A drone's petrol tank arrives as a hollow HDPE moulding with a plain 25 mm hole in its sloping top. The wall is 3 mm thick there. We need the filler neck that goes on it, joined for good and petrol-tight. One per drone, 100 a year.

Measure square to the tank's face, from its outside:
- The cap has an inside thread of 32 mm, pitch 3. Its skirt is 44 mm across and comes down to 2.2 mm.
- The cap's gasket is 20.6 to 32.6 mm across and 2 thick. It seals correctly with the neck's rim at 19.

Caps are closed by hand, and the engine below shakes the tank all day. Leave the opening as wide as the gasket allows.

A permanent, petrol-tight joint to HDPE is best made by welding, and that asks for the same plastic. So the neck is HDPE, turned from rod. Being round, it can be spun against the tank to melt the joint.

A 24.8 mm spigot, as long as the wall is thick, centres it in the hole. The weld forms under a flange 48 mm across and 2 mm thick. That spreads the shaking over a wide ring and stays just below the cap's skirt.

Above the flange, 5 mm is relieved to 27.8 mm so the thread can run out. The 32 mm thread of 3 mm pitch then rises to the rim at 19, where a chamfer helps the cap start.

The bore is 20 mm, just inside the gasket's own opening. It leaves a 4.5 mm wide face on the rim, of which the gasket covers 4.2 mm, and 3.9 mm of wall at the relief.

The part in CadQuery (millimetres):

```python
"""Fuel neck."""

import cadquery as cq

LEAD_IN = 0.5
TANK_WALL = 3
FUEL_HOLE = 25
CAP_PITCH = 3
NECK_FLANGE = 2
FUEL_THREAD, FUEL_BORE, FUEL_H, FUEL_FLANGE = 32, 20, 19, 48


def neck_outside(hole, flange, thread, height):
    """A weld-on neck: spigot, flange, thread relief, thread."""
    root = thread - 1.4 * CAP_PITCH
    return [(hole - 1.2, -TANK_WALL), (hole - 0.2, LEAD_IN - TANK_WALL), (hole - 0.2, 0), (flange, 0), (flange, NECK_FLANGE), (root, NECK_FLANGE), (root, NECK_FLANGE + 5),
            (thread, NECK_FLANGE + 5), (thread, height - 1.5), (thread - 3, height)]


FUEL_NECK_OUTSIDE = neck_outside(FUEL_HOLE, FUEL_FLANGE, FUEL_THREAD, FUEL_H)


def half_section(outside, inside):
    """The section of a turned piece from its outline, a list of (diameter, station), and its bore."""
    bore = [(inside, outside[-1][1]), (inside, outside[0][1])]
    points = [(d / 2, z) for d, z in outside + bore]
    return cq.Workplane("XZ").polyline(points).close()


outside = FUEL_NECK_OUTSIDE
inside = FUEL_BORE

result = half_section(outside, inside).revolve(360, (0, 0, 0), (0, 1, 0))
```
